Torque leaves a robot joint's reducer through this disc and enters the next link. The reducer's output face is the datum: it is 76 mm across and has sixteen M4 threads, 6 mm deep, on a 66 mm circle. Inside it the reducer's fast input shaft, 35 mm across, stands 1 mm out; round it the reducer's case, 90 mm across, lies 1 mm back. The disc turns against both and must touch neither. The link's bore, 110 mm in diameter, begins 1.5 mm behind that face and ends in a shoulder 11.5 mm ahead of it. Eight countersunk M4 x 12 screws come in radially through the link's 4.5 mm wall, 4.7 mm ahead of the datum, and a 4 mm slot in the link's edge, midway between two of them, fixes the angle. A 20 mm cable tube is bonded in the centre and turns along; its leads leave through an opening of 18 mm, where a small bush is held by one M2.5 screw 14 mm off the axis. Peak torque is 204 N m, tilting moment 170 N m. Quantity: 20 a year.

The link's bore leaves room for a disc only 11.5 mm thick ahead of the reducer, so all the screws must share that depth.

Sixteen M4 hold the disc to the reducer. At about 4 kN each they transmit 16 x 4 x 0.15 x 33 mm = 317 N m by friction, against 204. Tilting adds some 640 N to the worst one. Counterbores 4.5 mm deep sink the heads and leave a 7 mm web. The heads press with about 180 MPa, which 6061-T6 bears.

The eight radial holes end about 44 mm from the axis, outside those screws' counterbores. At peak torque each carries 204 / 0.055 / 8 = 464 N. Tilting adds up to 4 x 170 / 0.11 / 8 = 773 N along the joint's axis, so the worst one carries some 900 N in shear; an M4 bears over 2 kN. A 4 mm dowel in the rim finds the link's slot.

The disc is turned to 109.9 mm for the 110 bore. A 0.7 mm lip centres it on the reducer's 76 mm rim. The tube's seat ends in a shoulder 2 mm from the outer face, which sets the tube's depth.

The model, in build123d:

```python
"""Large output flange. The reducer's output face, the datum, lies at z = -70.5, and the link toward -z."""

import math
from types import SimpleNamespace
from build123d import *

Z = Vector(0, 0, 1)
CLEAR = {2.5: 2.9, 3: 3.4, 4: 4.5, 5: 5.5, 6: 6.6, 8: 9}
PITCH = {2.5: 0.45, 3: 0.5, 4: 0.7, 5: 0.8, 6: 1, 8: 1.25, 12: 1}
SPOT = {3: 6.5, 4: 8, 5: 10, 6: 11, 8: 14}  # counterbores
SUNK = 0.2  # countersunk heads lie this far under the face
PLAY, WIDE_PLAY = 0.04, 0.1  # off each spigot; the wide one off those of 100 and more, and off the motor housings
BOND = 0.05
LEAD_IN = 0.5
DOWEL_D = 4
DOWEL_L = 8
SEAM_GAP = 0.5
CROSS_W = 13
CROSS_Z = -63.5
COLLAR_D = 68
COLLAR_T = 5
HUB_PILOT = 28
HUB_PILOT_L = 3.5
FLEX_L = 23.8
SPLINE_W = 14
SHIELD_T = 3
NEST_DEEP = 3
FLEX_Z = CROSS_Z + CROSS_W + COLLAR_T + 0.5
SPLINE_Z = FLEX_Z + FLEX_L
LARGE = SimpleNamespace(
    name="Large", size="Large", d=124, branch_d=122, wall=4, blend=6, front=68.5, top=92, seam=51, slant=20,
    band_w=12, band_over=1.5, band_seat=119, band_wall=4, mouth_d=110, mouth_play=WIDE_PLAY, mouth_deep=13, radial_n=8, radial_m=4, radial_l=12, radial_at=6.2,
    # high-torque strain wave unit, size 25
    flange_d=115, flange_t=9, flange_pcd=102, flange_angles=range(0, 360, 30), flange_m=4, flange_l=20, body_d=90, body_deep=27.5, register=28.5, unit_z=-49.5,
    out_d=76, out_pcd=66, out_n=16, out_m=4, out_l=12, out_web=7, shaft_d=35, bore=29, input_d=42, input_z=33.5, input_pcd=35.5, input_m=3, output_face=-70.5,
    # frameless motor 85 x 13 in its own housing
    stator_d=85, stack=13, winding=5.5, gap_d=63, rotor_bore=51, rim=2.2, collar=1.5, hub_l=15, can_d=94, can_flange=4, can_end=9, ring=12, pin_angle=15, notch=16, lead_d=2,
    # rear bearings, brake, encoders and board
    tail_d=25, tail_bore=21, tube_d=20, tube_bore=18, brake_d=80, brake_h=16, brake_pcd=70, brake_l=30, carrier_seat=6.5, encoder_d=45,
    bearing=SimpleNamespace(name="6805", bore=25, d=37, w=7, inner=28.8), tube_bearing=SimpleNamespace(name="6705", bore=25, d=32, w=4, inner=27.2),
    pillar_r=52, pillar=110, board_z=75, board_d=110, board_hole=20, plug_r=49, window_z=0, wire_d=3,
    ratio=100, rated=87, peak=204, speed=150)
LIFT = SimpleNamespace(**vars(LARGE) | dict(
    name="Lift", flange_pcd=100, flange_m=5, flange_l=70, body_d=88, register=SHIELD_T, unit_z=SPLINE_Z + SPLINE_W,
    out_pcd=48, out_n=8, out_m=6, out_l=20, out_web=12, input_z=7, input_pcd=30.5, input_m=2.5, output_face=CROSS_Z,
    # frameless motor 85 x 23, and a stronger brake
    stack=23, hub_l=25, can_d=91, ring=10, brake_h=18, pillar=70, window_z=24,
    ratio=120, rated=178, peak=250))
SMALL = SimpleNamespace(
    name="Small", size="Small", d=82, branch_d=80, wall=3.5, blend=3, front=41.5, top=81, seam=30, slant=25,
    band_w=8, band_over=1.2, band_seat=79, band_wall=2.3, mouth_d=72, mouth_play=PLAY, mouth_deep=10, radial_n=6, radial_m=3, radial_l=8, radial_at=4.5,
    # high-torque strain wave unit, size 14
    flange_d=74, flange_t=7, flange_pcd=64, flange_angles=[22.5 + a for a in range(0, 360, 45)], flange_m=3, flange_l=16, body_d=54, body_deep=26, register=27, unit_z=-24,
    out_d=45, out_pcd=34, out_n=8, out_m=3, out_l=10, out_web=5.5, shaft_d=18, bore=14, input_d=27, input_z=32.5, input_pcd=20.5, input_m=2.5, output_face=-43,
    # frameless motor 50 x 14 in its own housing
    stator_d=50, stack=14, winding=4, gap_d=35, rotor_bore=26, rim=1.6, collar=1, hub_l=15, can_d=58, can_flange=3, can_end=6, ring=12, pin_angle=0, notch=10, lead_d=1.4,
    # rear bearings, brake, encoders and board
    tail_d=15, tail_bore=12, tube_d=11, tube_bore=9, brake_d=52, brake_h=11, brake_pcd=42, brake_l=25, carrier_seat=8.5, encoder_d=34,
    bearing=SimpleNamespace(name="6802", bore=15, d=24, w=5, inner=17.9), tube_bearing=SimpleNamespace(name="6702", bore=15, d=21, w=4, inner=16.8),
    pillar_r=33.2, pillar=75, board_z=65, board_d=71.8, board_hole=13, plug_r=31.8, window_z=0, wire_d=2,
    ratio=100, rated=10, peak=34, speed=180)
MAGNET_OVER = 2
PILOT_LIP = 0.7
BOARD_T = 1.6
POST = 8
LIP_DEEP = 4
RING_T = 4
RING_GAP = 0.5
READER_H = 5.5
READER_Z = RING_T + 2 * RING_GAP
CARRIER_H = READER_Z + READER_H
WIRE_GAP = 0.3
FLANGE_BUSH_HEAD = 1.5
BUSH_M = 2.5
BUSH_SCREW_L = 5
for j in (LARGE, LIFT, SMALL):
    j.bush_bore = 3 * j.wire_d + 2 * WIRE_GAP  # three wires side by side
    j.quill = 3 * j.wire_d
    j.peg_r = j.board_hole / 2 + 2.7
    j.ear_r = j.tube_d / 2 + 4
    j.room_r = j.d / 2 - j.wall
    j.lip_r = j.room_r + 0.5  # the bore that centres the cap
    j.lip_z = round(j.seam - j.lip_r * math.tan(math.radians(j.slant)) - LIP_DEEP - 2)
    j.mouth_z = -j.front - SEAM_GAP  # where the next link begins
    j.outer_z = j.mouth_z - j.mouth_deep
    j.land = j.band_over + 0.2  # the band's edge runs on it
    j.seat_z = j.unit_z + j.can_flange
    j.ring_z = j.seat_z + j.ring
    j.hub_z = j.unit_z + j.input_z
    j.stack_z = j.hub_z + j.collar + MAGNET_OVER
    j.coil_room_r = j.stator_d / 2 - j.rim + 0.5
    j.wall_z = j.stack_z + j.stack + j.winding + 1.5 - NEST_DEEP * (j is LIFT)
    j.lead_z = j.stack_z + j.stack + j.winding / 2
    j.brake_z = j.wall_z + j.can_end
    j.carrier_z = j.brake_z + j.brake_h
    j.carrier_r = j.brake_d / 2 + 1.5
    j.tail_z = j.carrier_z + RING_T
    j.tube_z = j.carrier_z + CARRIER_H + RING_T + 2 * RING_GAP
    j.pillar_z = j.board_z - j.pillar
    j.post_z = j.board_z + BOARD_T + POST


def polar(r, angle, z=0.0):
    return Vector(r * math.cos(math.radians(angle)), r * math.sin(math.radians(angle)), z)


def spaced(count):
    """Angles of a screw ring, set off by half a step."""
    return [(k + 0.5) * 360 / count for k in range(count)]


def ring(pcd, angles, z=0.0):
    return [polar(pcd / 2, a, z) for a in angles]


def frame(origin, z_dir, x_dir=None):
    return Location(Plane(origin=origin, x_dir=x_dir, z_dir=z_dir))


def radial(r, z, angles):
    """Places on a cylinder about z, each looking outward."""
    return [frame(polar(r, a, z), polar(1, a), Z) for a in angles]


def outline(points, plane=Plane.XY):
    """A face from corners (x, y) or rounded corners (x, y, radius)."""
    with BuildSketch(plane) as sketch:
        corners = [tuple(p[:2]) for p in points]
        area = sum(a[0] * b[1] - b[0] * a[1] for a, b in zip(corners, corners[1:] + corners[:1]))
        Polygon(*(corners if area > 0 else corners[::-1]), align=None)
        for p in points:
            if len(p) > 2:
                fillet(sketch.vertices().sort_by_distance((p[0], p[1], 0))[0], p[2])
    return sketch.sketch


def half_section(points):
    """Corners (radius, z) of a round piece, to be revolved about z."""
    return outline(points, Plane.XZ)


def tap_depths(m, grip):
    """Thread and drill depth of a blind hole for a screw that goes in by grip."""
    thread = math.ceil(2 * (grip + 1.5 * PITCH[m])) / 2
    return thread, math.ceil(2 * (thread + 2 * PITCH[m])) / 2


def tapped(m, grip):
    """A blind tapped hole below z = 0."""
    thread, deep = tap_depths(m, grip)
    core = (m - PITCH[m]) / 2
    with BuildPart() as hole:
        revolve(half_section([(0, 1), (m / 2, 1), (m / 2, -thread), (core, -thread), (core, -deep), (0, -deep - 0.4 * core)]), Axis.Z)
    return hole.part


def mouth_wall(j):
    return (j.band_seat - j.mouth_d) / 2


def dowel_proud(j):
    """How far the radial dowel stands out of an output flange."""
    return mouth_wall(j) - 0.5


def dowel_hole(d, deep):
    """A blind reamed hole below z = 0."""
    with BuildPart() as hole:
        revolve(half_section([(0, 1), (d / 2, 1), (d / 2, -deep), (0, -deep - 0.3 * d)]), Axis.Z)
    return hole.part


def radial_grip(j):
    return j.radial_l + SUNK - mouth_wall(j)


def output_flange_profile(j):
    """Outside and inside, each from the reducer's side outward."""
    r, face, tube = (j.mouth_d - j.mouth_play) / 2, (LARGE if j is LIFT else j).output_face + PILOT_LIP, (j.tube_d + BOND) / 2
    rim = [(r - LEAD_IN, face), (r, face - LEAD_IN), (r, j.outer_z + LEAD_IN), (r - LEAD_IN, j.outer_z)]
    seat = [(tube, j.outer_z + 2), (j.tube_bore / 2, j.outer_z + 2), (j.tube_bore / 2, j.outer_z + 1), (j.tube_bore / 2 + 1, j.outer_z)]
    if j is LIFT:  # a spigot in the hub, and a collar that clamps the bearing's inner ring
        spigot, tip = (HUB_PILOT - PLAY) / 2, CROSS_Z + HUB_PILOT_L
        return [(spigot - 0.3, tip), (spigot, tip - 0.3), (spigot, CROSS_Z), (COLLAR_D / 2, CROSS_Z), (COLLAR_D / 2, face), *rim], [(tube + 0.3, tip), (tube, tip - 0.3), *seat]
    pilot, relief = (j.out_d + PLAY) / 2, j.shaft_d / 2 + 1.5
    return rim, [(pilot, face), (pilot, j.output_face), (relief, j.output_face), (relief, j.output_face - 1.5), (tube + 0.3, j.output_face - 1.5), (tube, j.output_face - 1.8), *seat]


def output_flange_holes(j):
    """The dowel's place, then the screws'."""
    return radial((j.mouth_d - j.mouth_play) / 2, j.mouth_z - j.radial_at, [0, *spaced(j.radial_n)])


def flange_bush_seat(j):
    return Pos(0, 0, j.outer_z) * Rot(0, 180, 0)


j = LARGE

(outside, inside), (dowel, *screws) = output_flange_profile(j), output_flange_holes(j)
with BuildPart() as flange:
    revolve(half_section(outside + inside[::-1]), Axis.Z)
    with Locations(*[frame(p, -Z) for p in ring(j.out_pcd, spaced(j.out_n), j.outer_z)]):
        CounterBoreHole(CLEAR[j.out_m] / 2, SPOT[j.out_m] / 2, j.output_face - j.out_web - j.outer_z)
    with Locations(*screws):
        add(tapped(j.radial_m, radial_grip(j)), mode=Mode.SUBTRACT)
    with Locations(dowel):
        add(dowel_hole(DOWEL_D, DOWEL_L - dowel_proud(j) + 1), mode=Mode.SUBTRACT)
    with Locations(flange_bush_seat(j) * Pos(0, -j.ear_r)):
        add(tapped(BUSH_M, BUSH_SCREW_L - FLANGE_BUSH_HEAD), mode=Mode.SUBTRACT)

result = flange.part
```
